Behind each assembly station there is an opening toward a truck lane. Fill it so that drivers and workers see each other, while sleeves and loose parts stay on their own side. It is a screen; nothing leans on it.

The opening is 1,225 wide and 1,005 high, in a welded steel frame. Aluminium angles line it all round. Their faces are 25 wide and lie 5 mm in front of the frame's rear face, and nothing but screw heads may stand out past that face.

The hall ranges from 10 to 35 °C, and panes are fitted at about 20 °C. One fitter should be able to lift and fix a pane from the lane side. Forty a year.

Acrylic, 5 thick, fills the depth exactly and ends flush with the frame. At 999 × 1,219 it weighs about 7 kg, which one fitter can handle.

Acrylic grows about six times as much as steel, so the pane has 3 mm of play on every side. It rests against the angles with 22 of overlap.

Six M4 screws hold it from the lane side, three along the top and three along the bottom. The outer ones are 552.5 to the side of the middle and 487.5 above or below it, so 737 away. With 15 °C of warming they shift 737 × 15 × 0.000058 = 0.64 mm against the frame. Holes of 5.5 allow 0.75, so the screws do not crack the sheet.

Outline and holes are laser-cut in one pass without tooling, and the corners are rounded to 3.

The model, in FreeCAD:

```python
"""Window pane."""

import FreeCAD as App
import Part
from FreeCAD import Vector

PITCH = 1300
TUBE = 50
BEAM = 100
BEAM_Z = 1855
GANTRY_Z = BEAM_Z + BEAM
BAY = PITCH - 1.5 * TUBE
WINDOW_Z = 800
PANE_T = 5
PANE_PLAY = 3
LINTEL = 150
LINTEL_Z = GANTRY_Z - LINTEL
WINDOW_H = LINTEL_Z - WINDOW_Z
BEAD_SCREW = 15
PANE_FIXINGS = (60, BAY / 2, BAY - 60)
CLEAR = {4: 4.5, 5: 5.5, 6: 6.6, 8: 9, 10: 11}


def both(span, middle=0):
    return (middle - span / 2, middle + span / 2)


def panel(height, width, thickness, holes, hole_d):
    p = Part.makeBox(height, width, thickness, Vector(-height / 2, -width / 2, 0))
    corners = [e for e in p.Edges if abs(e.CenterOfMass.z - thickness / 2) < 0.001]
    p = p.makeFillet(3, corners)
    drills = [Part.makeCylinder(hole_d / 2, thickness + 2, Vector(x, y, -1)) for x, y in holes]
    return p.cut(drills)


holes = [(z, y - BAY / 2) for z in both(WINDOW_H - 2 * BEAD_SCREW) for y in PANE_FIXINGS]

result = panel(WINDOW_H - 2 * PANE_PLAY, BAY - 2 * PANE_PLAY, PANE_T, holes, CLEAR[5])
Part.show(result)
```
